Closes the rotor pocket of a 5 bar oil pump and supports the free end of its shaft. Origin: shaft axis on the joint face; 0° points to the outlet, 180° to the inlet, and angles run anticlockwise seen from outside.

- Body: 66.5 mm outside, pocket 40 mm across. Six M6 screws on radius 27 mm at 30°, 90° and so on.
- Dowels on the same radius: 5 mm at 120°, 4 mm at 300°.
- O-ring 42 x 1.5 mm round the pocket.
- Inlet port: a curved slot in the pocket's floor, across the rotors from this cover, 4 mm wide on radius 11 mm and centred on 180°.
- Shaft: 9.96 mm, ending 12 mm past the joint, in a bush 12 mm outside and 10 mm long; 82 N of side load. No oil pressure may build up behind its end.
- Stop pin 2.5 x 8 mm at radius 18.65 mm, 0°, standing 2.7 mm proud.
- Round nameplate outside, 25 mm across, with two 2 x 3 mm rivets 19 mm apart.
- Strength for 15 bar; 6,000 a year.

The rotors rub on this face, and cast iron runs well against steel. The blank is sand-cast and turned, then grooved and drilled.

The plate is 9 mm thick, or 7.85 mm under the O-ring groove. At 15 bar it bends at about 1.24 x 1.5 x 27² / 7.85² = 22 MPa, which is modest for iron. The groove is 1.15 mm deep and squeezes the O-ring by 23%.

A boss 10 mm high gives depth for the bush and a flat for the nameplate. Its bore goes in 14 mm, 2 mm past the shaft. From there a slanted 2.5 mm hole leads to the inlet side, so pressure can't thrust the shaft.

The stop pin's hole passes 0.8 mm from the groove. A press fit could crack that wall, so the hole is 0.02 mm large and the pin is bonded.

The model, in build123d:

```python
"""Pump cover."""

from math import cos, radians, sin, tan
from build123d import *

CLEAR = {4: 4.5, 5: 5.5, 6: 6.4}
UP = (Align.CENTER, Align.CENTER, Align.MIN)
PUMP_D = 66.5
COVER_T = 9
BOLT_R, BLACK_ANGLES, PAINTED_ANGLES = 27, (90, 210, 330), (30, 150, 270)
DOWELS = ((5, 120), (4, 300))  # diameter and angle: they differ, so that the cover and its stop pin fit one way only
NOSE_BOSS_D, NOSE_BOSS_H = 31, 10
KIDNEY_R = 11
BUSH_D = 12
COVER_BORE_L = 14
BUSH_LEAD = 0.25
DRAIN_D = 2.5
VENT_ANGLE, VENT_L = 18, 14
ORING_D, ORING_CORD, GROOVE_W, GROOVE_H = 42, 1.5, 2, 1.15
STOP_D = 2.5
STOP_L = 8
STOP_OUT = 2.7
STOP_R = 18.65
STOP_HOLE = STOP_D + 0.02  # room for retaining compound: a tight fit would crack the iron beside the O-ring groove
DISC_PITCH = 19
RIVET_D = 2
RIVET_L = 3


def on_circle(radius, angles):
    return [(radius * cos(radians(a)), radius * sin(radians(a))) for a in angles]


def lean(height, angle):
    return height * tan(radians(angle))


def outline(*points, plane=Plane.XZ):
    """A closed section through (u, v) or (u, v, corner radius)."""
    with BuildSketch(plane) as section:
        Polygon(*[p[:2] for p in points], align=None)
        for u, v, radius in (p for p in points if len(p) == 3):
            fillet(section.vertices().sort_by_distance((u, v, 0))[0], radius)
    return section.sketch


def drilled(d, depth, thread=0, thread_depth=0):
    """A blind hole from z = 0 down, with the drill's point and its thread."""
    mouth = [(thread / 2, 0), (thread / 2, -thread_depth), (d / 2, -thread_depth)] if thread else [(d / 2, 0)]
    with BuildPart() as hole:
        revolve(outline((0, 0), *mouth, (d / 2, -depth), (0, -depth - lean(d / 2, 31))), Axis.Z)
    return hole.part


COVER_FACE = [(NOSE_BOSS_D / 2, COVER_T + NOSE_BOSS_H, 2), (NOSE_BOSS_D / 2 + 0.5, COVER_T, 3), (PUMP_D / 2, COVER_T, 1)]
GROOVE_R = (ORING_D + ORING_CORD) / 2
VENT_AT, VENT_WAY = (-KIDNEY_R, 0, 0), (sin(radians(VENT_ANGLE)), 0, cos(radians(VENT_ANGLE)))

# The dowel holes are reamed through cover and body together, on a mandrel in the bush seats; here only the cover's are drawn
with BuildPart() as cover:
    revolve(outline((0, 0), (0, COVER_T + NOSE_BOSS_H), *COVER_FACE, (PUMP_D / 2, 0)), Axis.Z)
    Cylinder(BUSH_D / 2, COVER_BORE_L, align=UP, mode=Mode.SUBTRACT)
    Cone(BUSH_D / 2 + BUSH_LEAD, BUSH_D / 2, BUSH_LEAD, align=UP, mode=Mode.SUBTRACT)
    with BuildSketch():
        Circle(GROOVE_R + GROOVE_W / 2)
        Circle(GROOVE_R - GROOVE_W / 2, mode=Mode.SUBTRACT)
    extrude(amount=GROOVE_H, mode=Mode.SUBTRACT)
    with Locations(*on_circle(BOLT_R, BLACK_ANGLES + PAINTED_ANGLES)):
        Hole(CLEAR[6] / 2)
    for d, angle in DOWELS:
        with Locations(Rot(0, 0, angle) * Pos(BOLT_R, 0)):
            Hole(d / 2)
    with Locations(Pos(STOP_R, 0) * Rot(180, 0, 0)):
        add(drilled(STOP_HOLE, STOP_L - STOP_OUT + 1), mode=Mode.SUBTRACT)
    with Locations(*[(s * DISC_PITCH / 2, 0, COVER_T + NOSE_BOSS_H) for s in (-1, 1)]):
        add(drilled(RIVET_D, RIVET_L), mode=Mode.SUBTRACT)
    with Locations(Plane(VENT_AT, z_dir=VENT_WAY).reverse()):  # vents the shaft's end to the inlet, so that no pressure thrusts it
        add(drilled(DRAIN_D, VENT_L), mode=Mode.SUBTRACT)
        Cylinder(DRAIN_D / 2, 1, align=UP, mode=Mode.SUBTRACT)

result = cover.part
```
